On a welding positioner's drive side, one plate covers the upright's tubes and carries the tilt drive. From the pivot (x rearward, z up), the upright spans x = 160 to 440 down to the leg at z = -900; a brace leans 28 degrees up to a pivot block of 45 mm radius, and the top is at z = 45. A 60 mm bush seat is bored through from outside. A 125 mm pinion boss is welded in at (275, -128). Gearbox pads outside are tapped M16 after welding, at x = 190 and 360, z = 10 and -338. M4 threads for a pointer lie at (79, 21) and (91, 24); M6 threads for switches, clips and an earth strap at (56, -58), (18, -102), (230, -725), (418, -657) and (350, -565). The upright bends with 7.9 kN m. The 700 kg machine also needs a 30 mm lifting eye behind x = 440. Yearly need: 150.

One laser cut can hold all these positions, so I put every hole into the plate. At 10 mm of S235, the 280 wide upright takes 7,900,000 / (10 × 280² / 6) = 60 N/mm² without help from its tubes.

The boss gets a 125.4 mm hole, a close fit for welding, and the bush seat a 64 mm one that clears the boring tool. Behind the pads, 17.5 mm holes let the M16 taps run out. The laser only marks the M4 and M6 holes, as a 3.3 mm core is too narrow to cut cleanly through 10 mm. They are drilled 3.3 and 5 mm, have 10 mm of thread and are tapped before the tubes close off their backs.

The lifting eye is part of the plate: an ear reaches 64 mm past the rear edge, with 17 mm of metal round its 30 mm hole and a tail that tapers 110 mm down. That saves a welded lug, and the pull runs straight into the plate.

CAD program (OpenSCAD, mm):

```openscad
// Drive side plate, drawn flat from the pivot: x runs rearward, y is the brief's z (up), and z runs inward from the outer face.

$fn = 96;

AXIS_Z = 1015;
FRONT_X = 160;
REAR_X = 440;
FOOT_T = 15;
LEG_H = 100;
SIDE_T = 10;
CHEEK_R = 45;
CHEEK_LEAN = 28;
LUG_R = 32;
LUG_EYE = 30;
LUG_TAIL = 110;
LEG_TOP = FOOT_T + LEG_H;
KNEE_DROP = (CHEEK_R + FRONT_X * cos(CHEEK_LEAN)) / sin(CHEEK_LEAN);
FRAME_BOND_AT = [350, 450];
CLIP_AT = [230, 290];
CLIP_PITCH = 200;
CLIP_SLOPE = 20;
BUSH_D = 60;
BORING_ROOM = 2;  // a side, in the side plates: the bushes' seats are bored through them from outside
WELD_FIT = 0.4;  // between a boss and the cut hole that it is welded into
TILT_MODULE = 6;
TILT_WHEEL = 84;
TILT_TEETH = 17;
TILT_BOLTS = [[85, 138], [-85, 138], [85, -210], [-85, -210]];
TILT_PINION_ANGLE = -25;
TILT_BOSS_D = 125;
SLIDE_SCREWS = [[80, -46], [104, -80]];  // radius, angle
POINTER_ANGLE = 15;
POINTER_SCREWS = [82, 94];
CLEAR_M16 = 17.5;

function polar(r, angle) = r * [cos(angle), sin(angle)];

function arc(centre, r, start, sweep, steps = 48) =
    [for (i = [0:steps]) centre + polar(r, start + sweep * i / steps)];

TILT_CENTRES = TILT_MODULE * (TILT_WHEEL + TILT_TEETH) / 2;
TILT_PINION = polar(TILT_CENTRES, TILT_PINION_ANGLE);
SLIDE_HOLES = [for (at = SLIDE_SCREWS) polar(at[0], at[1])];
POINTER_HOLES = [for (r = POINTER_SCREWS) polar(r, POINTER_ANGLE)];
CLIP_HOLES = [for (by = [[0, 0], polar(CLIP_PITCH, CLIP_SLOPE)]) CLIP_AT - [0, AXIS_Z] + by];
BOND_HOLE = FRAME_BOND_AT - [0, AXIS_Z];

// An outline that runs from the slanted edge through the points to the top edge, and closes round the pivot.
module cheek(points) {
    polygon(concat(points, arc([0, 0], CHEEK_R, 90, 90 + CHEEK_LEAN)));
}

module side_plate_outline() {
    sole = LEG_TOP - AXIS_Z;
    difference() {
        cheek([[FRONT_X, -KNEE_DROP], [FRONT_X, sole], [REAR_X, sole], [REAR_X, CHEEK_R]]);
        circle(BUSH_D / 2 + BORING_ROOM);
    }
}

// A lifting eye beside the line x = 0, with its tail downward.
module lug_outline() {
    eye = [LUG_R, 0];
    tangent = 2 * atan2(LUG_R, LUG_TAIL);
    difference() {
        polygon(concat([[0, LUG_R], [0, -LUG_TAIL]], arc(eye, LUG_R, -tangent, 90 + tangent)));
        translate(eye) circle(d = LUG_EYE);
    }
}

module holes(places, d) {
    for (at = places) translate(at) circle(d = d);
}

linear_extrude(SIDE_T)
    difference() {
        union() {
            side_plate_outline();
            translate([REAR_X, CHEEK_R - LUG_R]) lug_outline();
        }
        translate(TILT_PINION) {
            circle(d = TILT_BOSS_D + WELD_FIT);
            holes(TILT_BOLTS, CLEAR_M16);
        }
        holes(POINTER_HOLES, 4);
        holes(concat(SLIDE_HOLES, CLIP_HOLES, [BOND_HOLE]), 6);
    }
```
